We need the cross member that carries a survey rover's camera mast, one a year. Datum: the middle of its top face.

It spans two frame rails, 19.05 mm square, whose inner faces are 273.95 mm to each side; tops are flush, because a 1.5 mm lid lies over everything. The mast's foot, 74 mm square, stands on that lid, and four M5 screws come down from it at ±29.5 by ±29.5 mm. At the centre an M24 connector drops in from above. Its shell reaches 26 mm below the top face and takes a 4 mm nut from beneath.

Someone may push the mast with 100 N, 900 mm up, in any direction. It is used indoors in dust. The frame around it is welded aluminium.

A push of 100 N at 900 mm is 90 N·m, and it either bends the member or twists it. A closed section handles both, so I saw 76.2 × 19.05 mm box section with 3 mm walls to 547.9 mm and weld it between the rails. It is 6061, which welds to the aluminium frame.

The width puts all four screws inside the walls. Nobody can hold a nut in a closed tube, so the top wall gets 7 mm holes for blind rivet nuts, drilled after welding so that heat does not shift them. The connector's 24.5 mm hole goes through both walls; 19.05 mm plus the 4 mm nut stays within its 26 mm shell.

Half the moment goes to each side. Bending gives about 20 MPa at the large hole, and twisting about 6 MPa.

CAD program (FreeCAD, mm):

```python
"""Mast bearer. x runs along it, z up; the origin is the middle of the section, 9.525 mm below the datum on the top face."""

import FreeCAD as App
import Part
from FreeCAD import Vector

RIVET_HOLE = 7
LEAD_IN = 0.5
FRAME_HALF = 293
SECTION = 19.05
HEAVY_WALL = 3
FRAME_MID = FRAME_HALF - SECTION / 2
RAIL_L = 2 * FRAME_MID - SECTION
CROSS_W = 76.2
FOOT_BOLT = 29.5
MAST_SOCKET_M = 24
UP = Vector(0, 0, 1)


def drill(shape, spots, way, d, depth):
    """Holes into a face that looks toward way."""
    return shape.cut([Part.makeCylinder(d / 2, depth, p - way * depth, way) for p in spots])


def seat(shape, spots, way, d, depth):
    """Bores that locate something, with their lead-in."""
    shape = drill(shape, spots, way, d, depth)
    return shape.cut([Part.makeCone(d / 2, d / 2 + LEAD_IN, LEAD_IN, p - way * LEAD_IN, way) for p in spots])


def hollow_section(length, width, wall):
    outer = Part.makeBox(length, width, SECTION, Vector(-length / 2, -width / 2, -SECTION / 2))
    inner = Part.makeBox(length, width - 2 * wall, SECTION - 2 * wall,
                         Vector(-length / 2, -width / 2 + wall, -SECTION / 2 + wall))
    return outer.cut(inner)


FOOT_BOLTS = [Vector(x, y, SECTION / 2) for x in (-FOOT_BOLT, FOOT_BOLT) for y in (-FOOT_BOLT, FOOT_BOLT)]

part = hollow_section(RAIL_L, CROSS_W, HEAVY_WALL)
part = seat(part, FOOT_BOLTS, UP, RIVET_HOLE, HEAVY_WALL)
part = drill(part, [Vector(0, 0, SECTION / 2)], UP, MAST_SOCKET_M + 0.5, SECTION)

result = part.removeSplitter()
Part.show(result)
```
